The controls at both ends of a harvesting cart need a mounting plate, the same one front and rear, 60 a year.

It sits in a pocket of the plastic end cover, 126 x 44 mm with fully round ends. The floor behind is 3 mm thick and will be drilled to suit your layout.

Each end has three units. One is an emergency stop with a 16 mm thread, a 30 mm head and a yellow ring, 38 mm across and 0.8 thick; it can clamp 3.5 mm at most, ring included. The others have 19 and 12 mm threads, with bezels of 22 and 15 mm. People hit the stop with the flat of a gloved hand, and must not catch the wrong button. Expect humid air, drips and wiping down.

The stop's grip sets the thickness. With its 0.8 mm ring, a 3 mm plate would make 3.8 and no longer fit, so I use 2 mm 5052, which makes 2.8. The cover gets a wider hole there, so the stop's nut clamps the plate alone; the other two units clamp plate and cover together.

The outline is a 124 x 42 mm slot, 1 mm smaller than the pocket all round. The stop goes at one end, 34 mm from the middle, and the others at -2 and -32 mm. That leaves 9.5 mm between the yellow ring and the nearest bezel, and the smallest button lies between the two large ones. An M3 screw near each end, at -53 and 57 mm, holds the plate down.

It is laser cut, deburred and left bare, as 5052 stands damp air and wiping.

CAD program (CadQuery, mm):

```python
"""Button plate."""

import cadquery as cq

SHEET = 2
PLATE_L = 124
PLATE_H = 42
BUTTON_HOLES = [(-32, 19.25), (-2, 12.2), (34, 16.2)]  # x, diameter
PLATE_SCREWS = [-53, 57]
CLEAR = {2: 2.4, 2.2: 2.5, 2.5: 2.9, 2.9: 3.3, 3: 3.4, 4: 4.5, 5: 5.5, 6: 6.6, 8: 9, 10: 11}

plate = cq.Workplane("XY").slot2D(PLATE_L, PLATE_H).extrude(SHEET)
for x, d in BUTTON_HOLES:
    plate = plate.cut(cq.Workplane("XY").center(x, 0).circle(d / 2).extrude(SHEET))
plate = plate.cut(
    cq.Workplane("XY")
    .pushPoints([(x, 0) for x in PLATE_SCREWS])
    .circle(CLEAR[3] / 2)
    .extrude(SHEET)
)

result = plate
```
